Six of these hold a quadcopter's plastic cover to its flat deck. The cover's side leans 3° inward from upright; take the line where its inner face meets the deck as datum. An M3 screw comes through the cover 17 mm up that face, and two more come up through the 1.5 mm deck, 16 and 24 mm in from the line. Crews take the cover off often, with nobody holding a nut behind it. The cover and what it carries weigh up to 1 kg and are slowed at 76 m/s² in a hard landing, about 13 N a bracket. Rain gets in. The aircraft are built at 60 a year, so 360 are needed.

Since no one can hold a nut, the threads must be in the bracket itself, and they decide its thickness. In 3 mm sheet an M3 thread has six turns. Strength would ask for less: 13 N at 17 mm up puts only about 9 MPa on a strip 16 mm wide.

I laser-cut the blank from 5052-H32, which bends without cracking, and fold it once, to 4 mm inside. The upright leans 3° with the cover, so the skin lies flat on it and the screw does not pull it out of shape.

The foot is 29 mm long and the upright 24 mm. All three holes stay more than 7 mm clear of the bend, where the sheet would distort a thread. Tightening the cover's screw tries to tip the bracket sideways; the foot, 16 mm wide and clamped flat on the deck, resists that. The second screw in the foot keeps the bracket from swivelling on the deck.

The part in CadQuery (millimetres):

```python
"""Cowl bracket."""

import math
import cadquery as cq

COWL_DRAFT = 3
COWL_SCREW_Z = 17
BRACKET = (16, 29, 24, 3, 4)
BRACKET_HOLES = (16, 24)


def polar(r, angle):
    return r * math.cos(math.radians(angle)), r * math.sin(math.radians(angle))


def bracket_corners():
    """The outer face of the upright leans like the cowl's side, and passes through the origin."""
    return [(-BRACKET[1], 0), (0, 0), polar(BRACKET[2], 90 + COWL_DRAFT)]


width, length, _, t, r = BRACKET
lean_x, lean_z = polar(1, COWL_DRAFT)
top_x, top_z = bracket_corners()[-1]
inner_x = -t * lean_x / (1 - lean_z)

part = (
    cq.Workplane("XZ")
    .polyline(
        bracket_corners()
        + [(top_x - t * lean_x, top_z - t * lean_z), (inner_x, t), (-length, t)]
    )
    .close()
    .extrude(width / 2, both=True)
    .edges(cq.selectors.NearestToPointSelector((inner_x, 0, t)))
    .fillet(r)
    .edges(cq.selectors.NearestToPointSelector((0, 0, 0)))
    .fillet(r + t)
)

cowl_side = cq.Plane(
    origin=(-COWL_SCREW_Z * lean_z, 0, COWL_SCREW_Z * lean_x),
    xDir=(0, 1, 0),
    normal=(lean_x, 0, lean_z),
)
part = part.copyWorkplane(cq.Workplane(cowl_side)).hole(3, t)
part = (
    part.copyWorkplane(cq.Workplane("XY", origin=(0, 0, t)))
    .pushPoints([(-x, 0) for x in BRACKET_HOLES])
    .hole(3, t)
)

result = part
```
